Heating current of 42 A has to enter a vacuum vessel through its earthed steel wall. This part is the conductor; 120 are needed a year.

- Datum: outer face of a ceramic insulator on the outside of the wall.
- Going inward, it passes the insulator (8 thick, bore 8.4), the wall (8 thick, hole 14) and a ceramic bush (8 thick, bore 8.4). The bush's spigot, 13.6 across with the same bore, sleeves the conductor through the wall and 4 into a recess of the insulator, and so keeps it centred and clear of the steel.
- An O-ring lies in the insulator's outer face, in a groove from 19 to 25.6 in diameter. The conductor must close on it gas-tight.
- Inside, a set of M8 washer, conical washer and nut, 10.4 high, clamps the ceramics. A braid 1.5 thick follows, with a second set.
- Outside, a cable lug 1 thick is held by a third set.
- All nuts are tightened to 6 N m, and the conductor must not turn in the ceramics.
- The braid brings heat from the heating rods. The opposite wall is 96 from the datum.

Copper carries the current with little heat of its own: at the thinnest place, 6.2 across, 42 A is 1.4 A/mm². The stud is turned from hexagon bar.

- **Collar:** a hexagon 27 across flats and 5 thick. It covers the 25.6 groove all round, so its face closes on the O-ring. A spanner on it holds the stud while the nuts are tightened.
- **Inner end 48:** ceramics and wall take 24, the two sets and the braid 22.3. The tip stays 48 from the opposite wall.
- **Plain shank:** the first 22 have no thread, which starts just before the bush ends.
- **Outer end 16:** lug and nut set need 11.4. A relief 2 wide at the collar lets the thread run out under lug and washer.
- **Tightening:** 6 N m pulls with about 6 / (0.2 x 0.008) = 3.75 kN, or 124 MPa of tension in the relief. That needs hard-drawn bar.

CAD program (CadQuery, mm):

```python
"""Feed stud."""

import math

import cadquery as cq

FEED_M = 8
FEED_COLLAR = (27, 5)
FEED_ENDS = (16, 48)
FEED_RELIEF = (6.2, 2)


def ring(outside, bore, t):
    return cq.Workplane("XY").circle(outside / 2).circle(bore / 2).extrude(t)


(short, long), (flats, t) = FEED_ENDS, FEED_COLLAR
stud = (
    cq.Workplane("XY", origin=(0, 0, -long))
    .circle(FEED_M / 2)
    .extrude(long + t + short)
    .faces("<Z or >Z")
    .edges()
    .chamfer(1)
)
collar = cq.Workplane("XY").polygon(6, flats / math.cos(math.pi / 6)).extrude(t)
stud = stud.union(collar).cut(ring(FEED_M, *FEED_RELIEF).translate((0, 0, t)))

result = stud
```
